Each steered front wheel of a delivery robot hangs from an upright kingpin, and this piece joins the kingpin to the wheel's leg and to the steering rod. With the kingpin as datum, x forward and y outboard, the pin has a 20 mm spigot under a 28 mm shoulder 282 mm above the ground; the leg is an 8 mm plate from y −30 to −22 with a tenon from x −32 to −8; the rod's M8 ball joint is at (−76, −18); and a 12 mm stop pin, 22 mm inboard, must meet the rear of a 40 mm wide beam centred over the kingpin when the inner wheel has turned 37°. A kerb pushes back with 369 N at axle height, 130 mm; the tyre's top is at 260 mm, and 40 pieces serve both sides each year.

One flat plate can hold all four neighbours. I cut it from 8 mm mild steel, which leaves 14 mm above the tyre.

The kerb's push acts 148 mm below the plate's middle, so it brings about 55 N·m. This twists the strip between leg and kingpin. Taking that strip as 60 mm wide, the shear stress is about 47 MPa.

The stop pin's place follows from the angle. At 37° its centre must be 26 mm behind the beam's middle, half the beam plus half the pin. With the pin 22 mm inboard, that puts it at x = −49 mm.

The 20.3 mm hole and the slot for the tenon locate kingpin and leg for welding, so no fixture has to find them. The ball joint's hole is drilled to 8.1 mm for a close fit on its bolt. With no step on either face, the plate is simply turned over for the other wheel.

The model, in OpenSCAD:

```openscad
// Knuckle top. X forward, Y outboard, about the kingpin.

$fn = 96;

FITTED_8 = 8.1;
HEAVY = 8;
BEAM_TUBE = [40, 2, 3];
BEAM = BEAM_TUBE[0];
KINGPIN_Y = 210;
PIN_D = 20;
ARM_END = [-76, -18];
LEG_Y = 180;
LEG_TOP = [-46, 6];
LEG_TENON = [-32, -8];
FITTED_12 = 12.2;
STEER_STOP = 37;
STOP_PIN_D = 12;
STOP_PIN_Y = -22;
STOP_PIN_X = STOP_PIN_Y * tan(STEER_STOP) - (BEAM + STOP_PIN_D) / 2 / cos(STEER_STOP);

inner = LEG_Y - KINGPIN_Y - HEAVY;
eps = 0.01;

module outline() {
    offset(r = 10) offset(delta = -10)
        polygon([
            [ARM_END[0] - 12, ARM_END[1] - 12],
            [LEG_TOP[0] - 8, inner],
            [20, inner],
            [20, 20],
            [-14, 20],
            [ARM_END[0] - 12, ARM_END[1] + 10]
        ]);
}

module hole(d) {
    translate([0, 0, -eps])
        cylinder(d = d, h = HEAVY + 2 * eps);
}

module top() {
    difference() {
        linear_extrude(HEAVY) outline();
        hole(PIN_D + 0.3);
        translate([STOP_PIN_X, STOP_PIN_Y])
            hole(FITTED_12);
        // for the leg's tenon
        translate([(LEG_TENON[0] + LEG_TENON[1]) / 2, LEG_Y + HEAVY / 2 - KINGPIN_Y, HEAVY / 2])
            cube([LEG_TENON[1] - LEG_TENON[0] + 0.3, HEAVY + 0.3, HEAVY + 2 * eps], center = true);
        translate(ARM_END)
            hole(FITTED_8);
    }
}

top();
```
